A small motor drives the legs of a walking toy, and the gear on its shaft must turn a greased nylon crown gear at 3.2:1; the crown has 32 teeth of module 0.5 on a face, and its axis crosses the shaft's at right angles. Measured from the motor's front face, the bearing boss ends at 1.6 mm, the crown's teeth lie from 5.8 to 6.8 mm, the 2 mm shaft ends at 9 mm and the crown gear's own hub begins at 11.2 mm; sideways from the shaft's centreline, the crown's tooth tips stand at 2.2 mm and their roots at 3.3 mm. The motor idles at 9,400 rpm and stalls at 2.7 mN m, the gear may never slip or creep along the shaft, and 100,000 a year are needed.

A ratio of 3.2:1 on 32 teeth means 10 teeth. At that count plain teeth would be undercut, so I shift them outward by 0.35 module. I also cut their tips back by 0.1 module. The tip diameter is then 6.25 mm, which clears the crown's roots by 0.18 mm, and the root diameter of 4.15 clears its tips by 0.12.

Tooth force at stall is only 2.7 / 2.5 = 1.1 N. Acetal bears that easily and runs well on nylon. Injection moulding gives teeth and bore in one shot.

The pinion is pressed on the shaft. The bore is 1.94 mm, gauged between 1.91 and 1.975, so every piece grips, and 1.1 mm of wall remains under the teeth. The bore is blind and 5.7 mm deep. Its floor stops on the shaft's end and sets the position without a gauge. At 6.5 mm long, the pinion reaches from 3.3 to 9.8 mm, well past the crown's teeth on both sides. The closed end also takes the gate.

The model, in CadQuery:

```python
"""Motor pinion. x runs along the shaft, away from the motor; x = 0 is the open end, 3.3 mm from the motor's front face."""

import math
import cadquery as cq

GRIP = 0.06  # interference of a press fit in plastic
MODULE, SHIFT, BACKLASH = 0.5, 0.35, 0.1
PINION_TEETH = 10
MOTOR_PINION_L, MOTOR_PINION_BORE = 6.5, 5.7  # its blind bore stops on the end of the shaft
MOTOR_PINION_SEAT = 2 - GRIP


def polar(radius, angle):
    return radius * math.cos(math.radians(angle)), radius * math.sin(math.radians(angle))


def bore(d0, d1, diameter):
    """A true bore for a pin, with a lead-in at its open end."""
    r = diameter / 2
    profile = [(d0 - 0.1, 0), (d0 - 0.1, r + 0.4), (d0 + 0.3, r), (d1, r), (d1, 0)]
    return cq.Workplane("XY").polyline(profile).close().revolve(360, (0, 0), (1, 0))


def teeth(count, shift, x0, x1):
    """An involute spur gear about x, with a tooth toward +y."""
    pitch, angle = MODULE * count / 2, math.radians(20)
    base, tip, root = pitch * math.cos(angle), pitch + MODULE * (1 + shift - 0.1 * (shift > 0)), pitch - MODULE * (1.2 - shift)
    middle = (root + 2 * tip) / 3

    def involute(r):
        a = math.acos(min(base / r, 1))
        return math.tan(a) - a

    def half(r):
        return math.degrees((math.pi / 2 + 2 * shift * math.tan(angle) - BACKLASH / 2 / MODULE) / count + involute(pitch) - involute(r))

    outline = cq.Workplane("YZ").workplane(offset=x0).moveTo(*polar(root, -half(root)))
    for k in range(count):
        a = 360 * k / count
        outline = (
            outline
            .threePointArc(polar(middle, a - half(middle)), polar(tip, a - half(tip)))
            .lineTo(*polar(tip, a + half(tip)))
            .threePointArc(polar(middle, a + half(middle)), polar(root, a + half(root)))
            .lineTo(*polar(root, 360 * (k + 1) / count - half(root)))
        )
    return outline.close().extrude(x1 - x0)


pinion = teeth(PINION_TEETH, SHIFT, 0, MOTOR_PINION_L)
pinion = pinion.cut(bore(0, MOTOR_PINION_BORE, MOTOR_PINION_SEAT))  # pressed on the motor's 2 mm shaft

result = pinion
```
